Twelve of these, four in series per phase, magnetise a servo motor's stator; 240,000 a year. Each must give 222 ampere-turns at 6.95 A and lose no more than 10 W when hot, at 130 °C.

It sits on a plastic bobbin round one tooth. Take x outward from the motor's axis, y across the tooth, and z rearward from the front of the 70 mm iron stack. The bobbin's core is 9.8 mm wide and 73.3 mm long, with 1.75 mm corner radii. Its cheeks leave x 28.58 to 40.59 free. The next coil starts beyond a plane through the axis, 15° from the tooth's middle, with 0.2 mm of paper between. End turns may rise 9.5 mm in front of the stack and 6.1 mm behind it. Both ends run rearward through a circuit board whose back lies at z 77.7, and are soldered there.

222 / 6.95 gives 32 turns. I wind them from enamelled copper, 1.0 mm bare and 1.09 mm over the enamel, on the bobbin while it is open on all sides.

A mean turn is about 178 mm, so a coil takes 5.7 m: 0.125 ohm cold and about 0.18 hot. At 6.95 A that is 8.6 W.

The slot narrows toward the axis, so the four layers hold 9, 9, 8 and 6 turns, and the outer ones stop short at the inner end. The closest wire stays 0.36 mm from the dividing plane. Each layer lies in the grooves of the one below and adds only 0.94 mm.

The wire steps along the tooth at the front, where crossing the grooves makes the end turns higher: 9.4 mm, against 5.6 mm behind. Both ends leave at the rear and stand 1 mm past the board for soldering.

The model, in build123d:

```python
"""Coil. One bobbin's winding; z = 0 is the front of the stack, and both ends rise through the connection board."""

import math
from build123d import *

SHEET = 0.5
SHEETS = 140
STACK = SHEET * SHEETS
OUTER_CHEEK = (9.5, 6.1)
WIRE = 1.09
WIRE_PITCH = 1.14
LAYER_STEP, CROSSOVER = 0.94, 1.28  # each layer lies in the grooves of the one below; at the front it crosses them, and stands so much higher
FIRST_TURN, FIRST_BEND, BEND_Z = (29.14, 5.43), 2.3, -0.1  # along and across the tooth; radius at its corners, and where that begins beyond the stack
LAYERS = (range(2, 19, 2), range(19, 2, -2), range(4, 19, 2), range(19, 8, -2))  # 32 turns, placed in half pitches along the tooth
BOARD_T = 1.6


def coil_legs():
    """Where the wire runs along the stack, in winding order: along the tooth, across it, and its layer."""
    turns = [(FIRST_TURN[0] + k * WIRE_PITCH / 2, side * (FIRST_TURN[1] + n * LAYER_STEP), n)
             for n, layer in enumerate(LAYERS) for k in layer for side in (-1, 1)]
    return [(*FIRST_TURN, 0), *turns[:-1]]


def coil_corners():
    """The wire's corners in winding order: start, end and radius. In those at the front it steps along the tooth."""
    legs, corners = coil_legs(), []
    for k, (a, b) in enumerate(zip(legs, legs[1:])):
        layer, side = (a[2] + b[2]) / 2, math.copysign(1, a[1])
        height = BEND_Z + FIRST_BEND + LAYER_STEP * layer
        top = STACK + height if k % 2 else -height - CROSSOVER * layer
        x = (a[0] + b[0]) / 2 if a[2] == b[2] else (a if a[2] % 2 else b)[0]  # it climbs to the next layer along a cheek
        first, second = (FIRST_BEND + LAYER_STEP * leg[2] for leg in (a, b))
        corners += [(Vector(*a[:2], top + side * first), Vector(x, a[1] - side * first, top), first),
                    (Vector(x, b[1] + side * second, top), Vector(*b[:2], top + side * second), second)]
    return corners


COIL_TOP = STACK + OUTER_CHEEK[1] + BOARD_T + 1
COIL_ENDS = [coil_legs()[0][:2], coil_legs()[-1][:2]]

here = start = Vector(*COIL_ENDS[0], COIL_TOP)
with BuildPart() as coil:
    with BuildLine() as wire:
        for a, b, radius in coil_corners():
            heading, step = (a - here).normalized(), Vector(b.X - a.X, 0, 0)
            onward = (b - a - step) / radius - heading
            Line(here, a)
            if step.length:  # two arcs, which meet halfway
                middle = (a + b + (heading - onward) * (math.sqrt(2 * radius**2 + step.length**2 / 2) - radius)) / 2
                TangentArc(a, middle, tangent=heading)
                TangentArc(b, middle, tangent=-onward)
            else:
                TangentArc(a, b, tangent=heading)
            here = b
        Line(here, (*COIL_ENDS[1], COIL_TOP))
    with BuildSketch(Plane(start)):
        Circle(WIRE / 2)
    sweep(path=wire.wire(), clean=False)

result = coil.part
```
